A pipette's thumb lever drives its tip ejector through a long link on the outside of the handle, wiped with 70% ethanol. In mm from the link's lower pin at rest, x up the handle and y away from it, that pin sits in a slider with a slot 3.9 wide and its outer face at y 1.85, and the upper pin joins a lever 3.6 thick, with an eye 4.9 across, at (58.3,17); both pins are 2 across and 8 long. As the slider moves 6.7 down, the upper pin goes to (53.6,7.1), where the link must land on the lever's mount, a face that runs level at y 4 from x 43 and rises at 7° from (49.5,4), while clearing the handle's side at y 3.1 from x 15.5 up. If the tips jam when first met, a 100 N thumb at a gain of 1.3 puts 130 N along the link; 5,000 a year.

A straight bar between the pins would hit the handle, so the link first bends outward from the slider and then runs straight to the upper pin. At full travel it passes the handle's side with about 1 mm to spare, and the level part of the mount with 0.4 mm.

The upper eye has a radius of 2.6 mm. That is the distance left between pin and mount at the end of the stroke, so the eye itself is the stop, and a hard thumb then loads the mount.

I mould it in acetal, which turns on a steel pin without grease and grips a pressed one. The lower hole is 2.1 mm and free; the upper is 1.96 mm and holds its pin. The lower end thins to a 3.6 mm tongue for the slider's slot, where 130 N gives 130 / (2 × 3.6) = 18 MPa on the pin. The upper end is a fork round the lever.

Between them the link is 8 mm wide, pocketed from both sides to a 2.2 mm web. This I-section stays stiff, and it avoids the sinks and voids of a solid bar.

CAD program (build123d, mm):

```python
"""Link. An I-beam from the slider's pin to the knee."""

from build123d import *

DRAFT = 1
PIN_TIGHT = 1.96
PIN_FREE = 2.1
NECK = 11.25
KNEE = (68.8, 26.4)
FOOT = (10.5, 9.4)
LINK_W, WEB_T, FORK_GAP, KNEE_R = 8, 3.6, 3.9, 2.6
CUT = Mode.SUBTRACT


def drawn(outline, z0, z1, draft):
    """A sketch at height z0, drawn to z1 and narrowing by its draft on the way."""
    with BuildPart() as part:
        extrude(outline, abs(z1 - z0), taper=draft)
        if part.part.center().Z * (z1 - z0) < 0:
            mirror(about=Plane.XY, mode=Mode.REPLACE)
    return Pos(0, 0, z0) * part.part


def prism(points, z0, z1, draft=DRAFT, r=0, inset=0):
    with BuildSketch() as outline:
        Polygon(*points, align=None)
        if inset:
            offset(amount=-inset, kind=Kind.INTERSECTION)
        if r:
            fillet(outline.vertices(), r)
    return drawn(outline.sketch, z0, z1, draft)


def block(x0, x1, y0, y1, z0, z1, draft=DRAFT, r=0):
    return prism([(x0, y0), (x1, y0), (x1, y1), (x0, y1)], z0, z1, draft, r)


def peg(at, d, z0, z1, draft=0.75):
    with BuildSketch() as outline, Locations(at[:2]):
        Circle(d / 2)
    return drawn(outline.sketch, z0, z1, draft)


def lofted(sections, inset=0, r=0):
    """A faceted body along X through sections (x, corners)."""
    with BuildPart() as part:
        for x, corners in sections:
            with BuildSketch(Plane.YZ.offset(x)) as outline:
                Polygon(*corners, align=None)
                if inset:
                    offset(amount=-inset, kind=Kind.INTERSECTION)
                if r:
                    fillet(outline.vertices(), r)
        loft(ruled=True)
    return part.part


def from_pin(pin, *points):
    return [(x - pin[0], y - pin[1]) for x, y in points]


def knee_slot():
    """The fork at the link's upper end."""
    x, y = from_pin(FOOT, KNEE)[0]
    return lofted([(x + dx, [(y - 8, -h), (y + 8, -h), (y + 8, h), (y - 8, h)]) for dx, h in ((-3.1, FORK_GAP / 2 - 0.05), (17, FORK_GAP / 2 + 0.15))])


knee = from_pin(FOOT, KNEE)[0]
with BuildSketch() as outline:
    with BuildLine():
        back = ThreePointArc(from_pin(FOOT, (8.8, 10.2), (12.4, 16.2), (18, 19.6)))
        belly = ThreePointArc(from_pin(FOOT, (20.4, 15.1), (15.3, 12.8), (12.2, 8.6)))
        eye = CenterArc(knee, KNEE_R, 100.4, -180)
        Line(back @ 1, eye @ 0)
        Line(eye @ 1, belly @ 0)
        ThreePointArc(belly @ 1, (-0.8, -1.7), back @ 0)
    make_face()
with BuildPart() as part:
    add(drawn(outline.sketch, 0, LINK_W / 2, DRAFT))
    add(block(-5, 12, -5, NECK + 1.2 - FOOT[1], WEB_T / 2, LINK_W, 0), mode=CUT)  # the tongue that lies in the slider
    add(prism(from_pin(FOOT, (11.6, 12.9), (14.2, 12.9), (16.8, 14.8), (20.2, 15.9), (64.6, 24.05), (64, 27.1), (18.3, 18.6), (14.3, 16.4)), LINK_W / 2, 1.1, r=0.4), mode=CUT)
    mirror(about=Plane.XY)
    add(knee_slot(), mode=CUT)
    add([peg(knee, PIN_TIGHT, -5, 5, 0), peg((0, 0), PIN_FREE, -5, 5, 0)], mode=CUT)

result = part.part
```
